Under a mower's floating plastic shell, one piece has to hold the hatch's hinge pins and take the knock when the shell reaches the end of its float. Measure from the middle of the hinge axis: x across, y rearward, z up, in mm.
- Two 6 mm hinge pins, each from x 28 to 68 on its side. The hatch's outer lugs start at x ±56. Closing springs sit round the pins at x ±41, 12 long, each with a 1.2 mm wire leg to anchor below.
- Three shell bosses with M6 inserts, faces at z −17.6: (±38, −53.7) and (0, −24.7).
- A steel stop pin with an 8 mm spigot at (0, −43.7). It brings 350 N, level from any side, up to 26 below the boss faces.
- A 6 x 3 magnet at (0, −3.7), top at z −20.6.
- Damp air; 1,500 a year.

The knock is a moment more than a force: 350 × 26 = 9.1 N m. The boss rows are 29 apart, so the single boss sees 314 N. From there to the pin is 19, which bends the plate with 6.0 N m. That load fans out at about 45° from the 10 mm screw head, so at the pin only 48 of the plate's 95 width carries it. Less the 8.2 spigot hole, 3 mm of S235 reaches 100 MPa, under half its yield of 235. A plastic hinge moulded into the shell would put all of that into one spot.

I laser cut it and bend up two ears for the hinge pins, with 6.3 holes. Their outer faces stand at x ±55.5, just inside the hatch's lugs. Two 3 mm holes anchor the spring legs. The magnet is glued to the flat underside, where the 3 mm plate sets its height. The stop pin is welded in before zinc plating, so that the weld is covered too.

CAD program (build123d, mm):

```python
"""Hinge bracket. Carries both hatch pins, the set pin and the front magnet, and spreads a knock over three bosses; the origin lies under the pins' axis."""

import math
from build123d import *

POCKET = [(-450, 370), (-346, 334), (-122, 320), (-80, 338)]  # ramp, floor and back of the hatch recess
HATCH_SLOPE = math.degrees(math.atan2(POCKET[2][1] - POCKET[1][1], POCKET[2][0] - POCKET[1][0]))
HATCH_AT = Pos(0, *POCKET[1]) * Rot(HATCH_SLOPE, 0, 0) * Pos(0, 10, 0)
HINGE_Y = 12
HINGE_Z = -4
HINGE_HOLE = 6.3
HINGE_LUG_X = (29.5, 57.5)
HINGE_BOSS_Z, HINGE_T = 311, 3
HINGE_BOSSES = [(38, -378), (-38, -378), (0, -349)]
SET_PIN_Y = -368
SIDES = (1, -1)


def outline(points):
    """A face through corners (u, v) or (u, v, radius)."""
    if sum(a[0] * b[1] - a[1] * b[0] for a, b in zip(points, [*points[1:], points[0]])) < 0:
        points = points[::-1]
    face = Face(Wire.make_polygon([p[:2] for p in points]))
    for u, v, *radius in points:
        if radius:
            face = face.fillet_2d(radius[0], [face.vertices().sort_by_distance((u, v, 0))[0]])
    return face


def strip(points, thickness, radius):
    """Section of bent sheet: it lies left of the line through the points, with this inner radius at each bend."""
    line = [Vector(p) for p in points]
    ways = [(b - a).normalized() for a, b in zip(line, line[1:])]
    near, far = [], []
    for p, a, b in zip(line, ways[:1] + ways, ways + ways[-1:]):
        q = p + Vector(0, 0, 1).cross(a + b) * (thickness / (1 + a.dot(b)))
        turn = a.cross(b).Z
        radii = ((radius + thickness,), (radius,)) if turn > 0 else ((radius,), (radius + thickness,)) if turn < 0 else ((), ())
        near.append((p.X, p.Y, *radii[0]))
        far.append((q.X, q.Y, *radii[1]))
    return outline(near + far[::-1])


def slab(face, start, end, plane=Plane.XY, taper=0, mode=Mode.ADD):
    """Extrudes a face from one level of a plane to another; a taper narrows it on the way."""
    return extrude(plane.offset(start) * face, abs(end - start), dir=plane.z_dir * math.copysign(1, end - start), taper=taper, mode=mode)


def post(spots, diameter, start, end, plane=Plane.XY, taper=0, mode=Mode.ADD):
    """Round bosses or holes at the spots of a plane, from one level to another; the diameter holds at the end."""
    radius, length = diameter / 2, abs(end - start)
    way = plane.z_dir * math.copysign(1, start - end)
    seats = [Plane(plane.from_local_coords((u, v, end)), z_dir=way) for u, v in spots]
    foot = radius + length * math.tan(math.radians(taper))
    return add([Solid.make_cone(radius, foot, length, seat) if taper else Solid.make_cylinder(radius, length, seat) for seat in seats], mode=mode)


def holes(spots, diameter, start, end, plane=Plane.XY, taper=0):
    return post(spots, diameter, start, end, plane, taper, Mode.SUBTRACT)


def pad(width, length, radius=0, at=(0, 0)):
    """A rectangular face with rounded corners."""
    corner = (radius,) if radius else ()
    return outline([(at[0] + u * width / 2, at[1] + v * length / 2, *corner) for u, v in ((1, 1), (-1, 1), (-1, -1), (1, -1))])


FRONT = Plane((0, 0, 0), x_dir=(1, 0, 0), z_dir=(0, -1, 0))  # (x, z), levels count toward the nose
SIDE = Plane.YZ  # (y, z), levels count along x
HINGE_AT = (HATCH_AT * Pos(0, HINGE_Y, HINGE_Z)).position
HINGE_EAR_X = HINGE_LUG_X[1] - 2
HINGE_SPRING_X = 41
HINGE_COIL_R = 4.2

rise, t = HINGE_AT.Z - HINGE_BOSS_Z, HINGE_T
with BuildPart() as bracket:
    slab(strip([(-HINGE_EAR_X, rise + 7), (-HINGE_EAR_X, -t), (HINGE_EAR_X, -t), (HINGE_EAR_X, rise + 7)], t, t), -6.5, 6.5, FRONT)
    slab(outline([(-6.5, -t), (6.5, -t), (6.5, rise + 6.5, 6), (-6.5, rise + 6.5, 6)]), -60, 60, SIDE, mode=Mode.INTERSECT)
    slab(pad(2 * HINGE_EAR_X - 16, 73, 4, (0, -26.5)), -t, 0)
    holes([(0, rise)], HINGE_HOLE, -60, 60, SIDE)
    holes([(x, y - HINGE_AT.Y) for x, y in HINGE_BOSSES], 6.6, -t, 0)
    holes([(0, SET_PIN_Y - HINGE_AT.Y)], 8.2, -t, 0)
    holes([(side * HINGE_SPRING_X, HINGE_COIL_R) for side in SIDES], 3, -t, 0)

result = bracket.part
```
